Above the mains power supply of a bench instrument is a vented cover, and someone will spill on it. This part keeps that liquid off the supply. From the supply's centre on the floor plate, the supply measures 215 mm across, 115 front to back, and its top is 35 mm above the floor. Its fan opening, 58 mm wide, is in that top, 50 mm left of centre, and must breathe. Wires leave at the right end, about 22 mm up. The floor has tapped M3 holes at 92 mm left and 88 mm right, each 74 mm in front of and behind the centre. Water should leave towards the rear, away from the circuit board in front. The air is warm and sometimes damp. Quantity is 400 a year.

A roof on two walls does the job, folded from one strip of 1.5 mm galvanised steel with four bends and two feet. The zinc is enough protection inside the case, so it isn't painted.

The roof drops 10 mm over its 128 mm depth, about 4.5°, and sheds to the rear. Over the middle of the fan it leaves about 21 mm. Both ends stay open, so that air gets in and out and the wires leave without a grommet. To keep drips off those open ends the strip is 240 mm long: it overhangs the supply by 8.5 mm on the left and 16.5 mm on the right, where the terminals are. The walls stand nearly 6 mm clear of the supply, and the feet turn outwards so that all four screws can be driven from above with the supply in place.

The model, in FreeCAD:

```python
"""Drip shield, drawn where it stands in the instrument: x to the right, y to the rear, z up from the bench.

The supply's centre is at SUPPLY, and the floor plate's top at FLOOR. FOOT is the height of the instrument's own feet.
"""

import math

import FreeCAD as App
import Part
from FreeCAD import Vector

T = 1.5
FOOT = 15
FLOOR = FOOT + T
SUPPLY = (-228, 140)
SHIELD_SCREWS = [(x, SUPPLY[1] + y) for x in (-320, -140) for y in (-74, 74)]


def holes(shape, spots, d, z0, z1):
    return shape.cut([Part.makeCylinder(d / 2, z1 - z0, Vector(x, y, z0)) for x, y in spots])


def bent(line, x0, x1, r=T, t=T):
    """Sheet bent along a middle line, with inside radius r."""
    points = [Vector(x0, y, z) for y, z in line]
    ways = [(b - a).normalize() for a, b in zip(points, points[1:])]
    normals = [Vector(1, 0, 0).cross(way) for way in ways]
    middle = r + t / 2
    edges = []
    for side in (-1, 1):
        last = points[0] + normals[0] * (side * t / 2)
        for at, a, b, na, nb in zip(points[1:], ways, ways[1:], normals, normals[1:]):
            turn = math.copysign(1, a.cross(b).x)
            setback = middle * math.tan(a.getAngle(b) / 2)
            centre = at - a * setback + na * (turn * middle)
            radius = middle - side * turn * t / 2
            start = centre - na * (turn * radius)
            crown = centre - (na + nb).normalize() * (turn * radius)
            end = centre - nb * (turn * radius)
            edges.append(Part.LineSegment(last, start).toShape())
            edges.append(Part.Arc(start, crown, end).toShape())
            last = end
        edges.append(Part.LineSegment(last, points[-1] + normals[-1] * (side * t / 2)).toShape())
    # the sheet's two cut ends
    for at, n in ((points[0], normals[0]), (points[-1], normals[-1])):
        edges.append(Part.LineSegment(at - n * (t / 2), at + n * (t / 2)).toShape())
    profile = Part.Face(Part.Wire(Part.sortEdges(edges)[0]))
    return profile.extrude(Vector(x1 - x0, 0, 0))


front, back, z = SUPPLY[1] - 64, SUPPLY[1] + 64, FLOOR + T / 2
p = bent([(front - 16, z), (front, z), (front, 78), (back, 68), (back, z), (back + 16, z)], SUPPLY[0] - 116, SUPPLY[0] + 124)
p = holes(p, SHIELD_SCREWS, 3.4, FLOOR, FLOOR + T)

result = p
Part.show(result)
```
